The exoskeleton's back unit has a hard, flat front shell, and between the two shoulder straps the wearer's spine can knock against it. Give that area a cushion.

Measure from the shell's middle line and from a level 4 mm below the straps' upper screws. The flat face runs from 74 below to 108 above that height. The straps are fixed on raised lands, 7 mm high, whose inner edges are 50 mm to each side; straps and screws stand up further on them. The wearer should still rest on the straps' own padding first. Nothing else is mounted between the lands. Expect sweat, rain and work jackets sliding over it, with only body pressure as load. 60 a year.

This needs a soft, flat piece and nothing more, so I cut it from closed-cell foam sheet, which doesn't soak up sweat and rain, and glue it to the shell.

It is 92 mm wide, which leaves 4 mm to the land on each side. It runs from 35 mm below the datum level to 105 mm above it: 140 mm in all, and 3 mm short of the flat face's upper end, so the glue holds everywhere.

The thickness is 6 mm. That stays 1 mm below the strap lands, so the pad doesn't push the wearer off his shoulder padding. It works only when his back sinks in between the straps. The corners are rounded to 16 mm, because a sliding jacket starts to peel a pad at its corners.

The model, in build123d:

```python
"""Back pad. X points from the shell to the wearer and Y up. Y = 0 is the datum level, Z = 0 the middle line, and the shell's flat face is at X = 26."""

import math
from build123d import *

SHELL_Y = (-84, 87)
SHELL_Z = 110
FRONT_SHELL = [(-2, *SHELL_Y, SHELL_Z, 10), (6, -86.5, 88, 113, 18), (12, -86.5, 108, 116, 26), (18, -86, 113, 117, 30), (23, -82, 112, 115, 30), (26, -74, 108, 110, 28)]
BACK_PAD = (-35, 105, -46, 46, 16)
ALONG_X = Plane.YZ
ALONG_Z = Plane.XY


def rounded_edges(corners, closed):
    """Lines and tangent arcs through corners (x, y) or (x, y, radius)."""
    at, runs = [Vector(*c[:2]) for c in corners], []
    for k, c in enumerate(corners):
        if len(c) < 3 or c[2] <= 0:
            runs.append([at[k]])
            continue
        a, b = (at[k - 1] - at[k]).normalized(), (at[(k + 1) % len(at)] - at[k]).normalized()
        half = math.acos(a.dot(b)) / 2
        runs.append([at[k] + a * (c[2] / math.tan(half)), at[k] + (a + b).normalized() * (c[2] / math.sin(half) - c[2]), at[k] + b * (c[2] / math.tan(half))])
    edges = []
    for run, following in zip(runs, runs[1:] + runs[:1] * closed):
        if len(run) == 3:
            edges.append(Edge.make_three_point_arc(*run))
        if (following[0] - run[-1]).length > 1e-5:
            edges.append(Edge.make_line(run[-1], following[0]))
    return edges


def offset_corners(corners, by, closed=True):
    """The same corners, moved to the left of their run."""
    at, out = [Vector(*c[:2]) for c in corners], []
    for k, c in enumerate(corners):
        a, b = (at[k] - at[k - 1]).normalized(), (at[(k + 1) % len(at)] - at[k]).normalized()
        if not closed:
            a, b = (b if k == 0 else a), (a if k == len(at) - 1 else b)
        p = at[k] + Vector(-a.Y - b.Y, a.X + b.X) * (by / (1 + a.dot(b)))
        out.append((p.X, p.Y, c[2] - by * math.copysign(1, a.cross(b).Z) if any(c[2:]) else 0))
    return out


def sketch(edges):
    face = Face(Wire(edges))
    return Sketch([face if face.normal_at().Z > 0 else -face])


def outline(corners, inset=0):
    return sketch(rounded_edges(offset_corners(corners, inset) if inset else corners, True))


def rect(x0, x1, y0, y1, r=0):
    return outline([(x0, y0, r), (x1, y0, r), (x1, y1, r), (x0, y1, r)])


def pad(shape, start, end, on=ALONG_Z, mode=Mode.ADD):
    """Extrudes a sketch between two levels."""
    return extrude(on.offset(start) * shape, amount=abs(end - start), dir=on.z_dir * math.copysign(1, end - start), mode=mode)


SHELL_FRONT = FRONT_SHELL[-1][0]

with BuildPart() as p:
    pad(rect(*BACK_PAD), SHELL_FRONT, SHELL_FRONT + 6, ALONG_X)

result = p.part
```
